- Guides a sliding fork in the slot of a 5 mm steel cheek; the fork carries a track's idler.
- From the fork's outer face outward: the cheek begins at 1 mm and ends at 6 mm. The slot is 24.5 mm high.
- An M12 flange bolt, 26.6 mm across its flange, clamps the bush to the fork. The bush must still slide when the bolt is tight.
- It keeps the fork from wandering sideways, and meets the slot's ends as the stop for track adjustment.
- Load: 1.7 kN upward when the idler stands on a kerb. Short, slow strokes in mud and water.
- 960 a year.

A flanged bush does all three jobs: it bears on the slot, keeps the fork central and spaces the bolt. The barrel is 24 mm across, 0.5 less than the slot, and 7 mm long. It therefore stands 1 mm proud of the cheek, and the bolt clamps the bush to the fork without pinching the sheet.

The flange is 36 mm across and 3 mm thick. It covers the slot by nearly 6 mm above and below and gives the bolt's head a full seat. The round barrel meets the slot's straight edge on a line. On a 5 mm cheek, 1.7 kN makes 1,700 / 5 = 340 N per millimetre of it, and the Hertz pressure is √(340 × 115,000 / (π × 12)), about 1,000 MPa. That is more than mild steel bears elastically, so the edge beds in by a few thousandths of a millimetre, until a strip about 0.5 mm wide carries the load. The cheek is in no danger, and plain steel on steel will do at this pace, but in mud the barrel will wear a flat. The flange hides it, so at each service lever the idler up and down: a new bush has 0.5 mm of play in the slot. When that has doubled, slacken the track first, since the front bolts also hold the idler's axle; then turn the bush to a fresh side and lock the bolt's thread afresh.

At nearly a thousand a year it should come quickly off the lathe, so I choose free-cutting bar, turned, parted off and faced, then zinc plated. The bore is 13.5 mm, and the end edges have 0.5 mm chamfers.

CAD program (CadQuery, mm):

```python
"""Guide bush."""

import cadquery as cq

CLEAR = {3: 3.4, 4: 4.5, 5: 5.5, 6: 6.6, 8: 9, 10: 11, 12: 13.5}  # ISO 273 medium
LEAD_IN = 1
BUSH_D = 24
BUSH_L = 7
BUSH_FLANGE_D = 36
BUSH_FLANGE_T = 3

bush = (
    cq.Workplane("XY")
    .circle(BUSH_D / 2)
    .extrude(BUSH_L)
    .faces(">Z")
    .workplane()
    .circle(BUSH_FLANGE_D / 2)
    .extrude(BUSH_FLANGE_T)
    .faces("<Z or >Z")
    .edges()
    .chamfer(LEAD_IN / 2)
    .faces(">Z")
    .workplane()
    .hole(CLEAR[12])
)

result = bush
```
